Covers the left face of a steel lever core and gives the hand an insulated hold; a second half closes the right face. Datum: the axle, in the core's middle plane; x forward, y along the lever.

- Core: 5 mm thick, 28 mm wide at the axle and 14 mm from y = 42 to 215, with an arm reaching x = -32. It has 4.2 mm holes at y = 84, 120 and 184.
- 8 mm pins pass through at (0, 0) and (-23, 1.2); the steel alone carries them.
- The lever runs in a housing slot, 10.4 mm wide at its narrowest, under a front arc of 49 mm radius. The stem's edges, at x = ±10, meet the slot's ends.
- A leaf spring clicks behind a cam of 4 mm radius at (-29.3, -36.1).
- A gloved hand pulls with 314 N around y = 184.
- 3,000 a year, down to -60 °C.

The steel takes the bending, so this half mainly has to insulate, fill the slot and pass the hand's force inward. Glass-filled PA6 suits that, moulded with 1 degree of draft.

The stem and the 48 mm hub sector are 5 mm thick from the middle plane. Two halves make 10 mm, which runs free in the slot. A 2.5 mm deep hollow takes half the core, inside 2.8 mm side walls.

Above a guard at y = 136 the grip widens to 34 mm and runs to y = 232, room for a gloved hand. Two 1.8 mm ribs carry the pull across to the core.

The holes round the pins are 8.6 and 8.8 mm, so no load from the pins reaches the plastic. M3 screws at y = 84 and 184, with sunk heads, and a tubular rivet at 120 clamp the halves through the core. The cam is moulded on the sector's rim.

The part in CadQuery (millimetres):

```python
"""Left grip."""

import cadquery as cq
from math import cos, radians, sin, sqrt


def polar(radius, angle):
    return radius * cos(radians(angle)), radius * sin(radians(angle))


JOINT_D = 8
HOUSING_R = 49
ARM_R, ARM_ANGLE = 23, 177  # just past dead centre when closed
CORE_T = 5
CORE_L = 215
CORE_HOLE = 4.2
STEM_W, STEM_T, GUARD_AT, GRIP_T, GRIP_TOP, GRIP_WALL = 20, 10, 136, 12, 232, 2.8
GRIP_RIBS, GRIP_RIB_T = (165, 205), 1.8  # they pass the hand's force to the core
GRIP_SCREWS, SCREW_SEAT, GRIP_RIVET, RIVET_SEAT = (84, 184), 4.6, 120, 3.8
SECTOR_R, SECTOR_BACK, SECTOR_DOWN = HOUSING_R - 1, 36, 41
CAM_AT, CAM_R = polar(46.5, 231), 4


def both_sides(half):
    """An outline that is symmetric about the y axis, from its right half."""
    return half + [(-x, y, r) for x, y, r in reversed(half)]


ARM_TIP = polar(ARM_R, ARM_ANGLE)
GRIP = both_sides([(11.5, GUARD_AT, 0), (17, GRIP_TOP - 3, 4), (6, GRIP_TOP, 20)])
GRIP_PANEL = both_sides([(9, GUARD_AT + 3, 2), (14.2, GRIP_TOP - 4.8, 2), (6, GRIP_TOP - 2.6, 18)])


def outline(corners):
    points = [(x, y) for x, y, _ in corners]
    sketch = cq.Sketch().polygon(points + points[:1])
    for x, y, radius in corners:
        if radius:
            corner = cq.selectors.NearestToPointSelector((x, y, 0))
            sketch = sketch.reset().vertices(corner).fillet(radius)
    return sketch.reset()


def lever_profile(inset):
    """Sector and stem."""
    r = SECTOR_R - inset
    back, down = inset - SECTOR_BACK, inset - SECTOR_DOWN
    side, top = STEM_W / 2 - inset, CORE_L + 3 - inset
    back_y = sqrt(r**2 - back**2)
    down_x = sqrt(r**2 - down**2)
    neck_y = sqrt(r**2 - side**2)
    wire = (
        cq.Workplane("XY")
        .moveTo(back, -back_y)
        .threePointArc(polar(r, 230), (-down_x, down))
        .lineTo(down_x, down)
        .threePointArc((r, 0), (side, neck_y))
        .lineTo(side, top)
        .lineTo(-side, top)
        .lineTo(-side, neck_y)
        .threePointArc(polar(r, 120), (back, back_y))
        .close()
        .val()
    )
    return cq.Sketch().face(wire).vertices().fillet(1.5).reset()


def cones(points, r1, r2, height):
    """Upright cones that stand on the points."""
    cone = cq.Solid.makeCone(r1, r2, height)
    return cq.Workplane("XY").pushPoints(points).eachpoint(lambda loc: cone.moved(loc))


def holes(points, d):
    return cq.Workplane("XY").pushPoints(points).circle(d / 2).extrude(2 * STEM_T, both=True)


def grip_hollow():
    # The room for the steel core in one grip half
    ribs = (
        cq.Workplane("XY")
        .pushPoints([(0, y) for y in GRIP_RIBS])
        .box(2 * STEM_W, GRIP_RIB_T, 2 * CORE_T)
    )
    core = cq.Workplane("XY").placeSketch(lever_profile(GRIP_WALL)).extrude(CORE_T / 2, taper=1)
    return (
        cq.Workplane("XY")
        .placeSketch(outline(GRIP_PANEL))
        .extrude(CORE_T / 2, taper=1)
        .cut(ribs)
        .union(core)
    )


def grip_half():
    lever = (
        cq.Workplane("XY")
        .placeSketch(lever_profile(0))
        .extrude(STEM_T / 2, taper=1)
        .faces(">Z")
        .edges()
        .fillet(1.2)
    )
    cam = cones([CAM_AT], CAM_R, CAM_R - 0.05, STEM_T / 2 - 1.4)

    panel = (  # sunk panel
        cq.Workplane("XY", origin=(0, 0, GRIP_T / 2))
        .placeSketch(outline(GRIP_PANEL))
        .extrude(-0.6)
    )
    grip = (
        cq.Workplane("XY")
        .placeSketch(outline(GRIP))
        .extrude(GRIP_T / 2, taper=1)
        .faces(">Z")
        .edges("not <Y")
        .fillet(2)
        .cut(panel)
    )

    guard = (
        cq.Workplane("XY", origin=(0, GUARD_AT, 0))
        .placeSketch(cq.Sketch().rect(28, 3.4).vertices().fillet(1.4).reset())
        .extrude(8, taper=1)
        .faces(">Z")
        .edges()
        .fillet(1)
    )

    bosses = cones([(0, y, CORE_T / 2) for y in GRIP_SCREWS], 5.9, 5.6, 5)
    rivet_seat = (
        cq.Workplane("XY", origin=(0, GRIP_RIVET, RIVET_SEAT)).circle(3.6).extrude(STEM_T)
    )
    return (
        lever.union(cam)
        .union(grip)
        .union(guard)
        .union(bosses)
        .cut(holes([(0, y) for y in GRIP_SCREWS], 3.4))
        .cut(grip_hollow())
        .cut(rivet_seat)
        .cut(holes([(0, GRIP_RIVET)], CORE_HOLE))
        .cut(holes([(0, 0)], JOINT_D + 0.6))
        .cut(holes([ARM_TIP], JOINT_D + 0.8))
    )


result = grip_half().cut(cones([(0, y, SCREW_SEAT) for y in GRIP_SCREWS], 3.1, 3.2, 3))
```
